- This nut turns in a worm jack and raises a steel Tr24 × 5 screw that cannot turn. Stroke 50 mm at 8 mm/s.
- Heights are from the jack's mounting face.
- Load: 5.1 kN downward at worst, with 12 N m of driving torque.
- A worm wheel, 38 mm bore and 20 mm wide, is centred at 36 mm and has a 5 mm keyway.
- Thrust bearings of 35 × 52 × 12 mm stand below the wheel, with the top face at 22 mm, and directly on top of it.
- Above its thread the screw has a 9 mm long relief, and then is a plain 25 mm rod. At the bottom of the stroke its full thread ends at 3 mm and the rod begins at 14 mm; the hard stop is 2 mm lower.
- Room for the nut: from −26 to 66 mm; below the lower bearing the housing bore is 35.1 mm.
- Grease arrives through the lower bearing and must reach the thread.
- 800 a year.

The thread slides under load against steel, so the nut is phosphor bronze, turned in one piece with its bearing seats; only the keyway is milled and the grease hole drilled.

The 48 × 4 mm flange sits on the lower bearing and carries the wheel. The load shears its root at 5,100 / (π × 35 × 4) = 12 MPa. Above the flange a 37.98 mm seat takes the wheel, with a keyway 3 mm deep, and 34.98 mm hubs fit both bearings.

The thread runs from −24 to 12 mm and stops there because the 25 mm rod comes down that far; above it the bore opens to 26 mm. There are 6.6 full turns, each with 169 mm² of contact, so the pressure is 4.6 MPa with the whole thread engaged. At the bottom of the stroke the screw's relief leaves (3 + 22.5) / 5 = 5.1 turns engaged, and the full load would press on them at 5.9 MPa.

A 3 mm hole at 16 mm, just above the thread, lets grease in from the lower bearing.

The part in build123d (millimetres):

```python
"""Lift nut. Its flange stands on the lower thrust bearing and carries the keyed worm wheel."""

import math
from build123d import *

screw_pitch = 5
nut_bore = 19
nut_root = 24.5
thread_tip = 1.8
rod_d = 25
nut_top, nut_end, nut_thread_top, nut_flange = 65.5, -24, 12, (48, 4)
worm_h = 36
wheel_w = 20
wheel_bore = 38
thrust = (35, 52, 12)  # 51107
grease_hole = 3
grease_z = 16
shaft_d = 14
key_w = 5
key_l = 18
key_deep = 3
UP = (Align.CENTER, Align.CENTER, Align.MIN)


def turned(*points):
    """A solid of revolution about z from (diameter, z) points."""
    with BuildPart(mode=Mode.PRIVATE) as part:
        with BuildSketch(Plane.XZ):
            Polygon(*[(d / 2, z) for d, z in points], align=None)
        revolve(axis=Axis.Z)
    return part.part


def helical_groove(r_floor, r_mouth, floor, flank, lead, z):
    """One turn of a right-hand groove with straight flanks, starting on +x at z."""
    mouth = floor / 2 + abs(r_mouth - r_floor) * math.tan(math.radians(flank))
    section = Face(Wire.make_polygon([(r_floor, 0, z - floor / 2), (r_mouth, 0, z - mouth), (r_mouth, 0, z + mouth), (r_floor, 0, z + floor / 2)]))
    return Solid.sweep(section, Edge.make_helix(lead, lead, r_floor, center=(0, 0, z)), is_frenet=True)


def keyway(z):
    """The seat of a key, on the +x side of a 14 mm shaft; the nut moves it out to its wheel seat."""
    with BuildPart(mode=Mode.PRIVATE) as seat:
        with BuildSketch(Plane.YZ.offset(shaft_d / 2 - key_deep)):
            with Locations((0, z)):
                SlotOverall(key_l, key_w, rotation=90)
        extrude(amount=key_w)
    return seat.part


hub_d, wheel_seat, wheel_z = thrust[0] - 0.02, wheel_bore - 0.02, worm_h - wheel_w / 2
nut_upper = [(hub_d - 1, nut_top), (hub_d, nut_top - 0.5), (hub_d, wheel_z + wheel_w - 0.2), (wheel_seat - 1, wheel_z + wheel_w - 0.2), (wheel_seat, wheel_z + wheel_w - 0.7), (wheel_seat, wheel_z), (nut_flange[0], wheel_z)]
nut_lower = [(hub_d - 1, nut_end), (hub_d, nut_end + 0.5), (hub_d, wheel_z - nut_flange[1]), (nut_flange[0], wheel_z - nut_flange[1])]
nut_way = [(rod_d + 2, nut_top), (rod_d + 1, nut_top - 0.5), (rod_d + 1, nut_thread_top), (nut_bore, nut_thread_top - 1.5)]
nut_mouth = [(nut_root + 0.5, nut_end), (nut_bore, nut_end + 1.5)]

with BuildPart() as nut:
    add(turned(*nut_upper, *nut_lower[::-1], *nut_mouth, *nut_way[::-1]))
    for turn in range(-6, 3):
        add(helical_groove(nut_root / 2, nut_bore / 2 - 0.3, thread_tip, 15, screw_pitch, turn * screw_pitch), mode=Mode.SUBTRACT)
    with Locations(((wheel_bore - shaft_d) / 2, 0)):
        add(keyway(worm_h), mode=Mode.SUBTRACT)
    with Locations(Plane.YZ * Pos(0, grease_z)):
        Cylinder(grease_hole / 2, hub_d, align=UP, mode=Mode.SUBTRACT)

result = nut.part
```
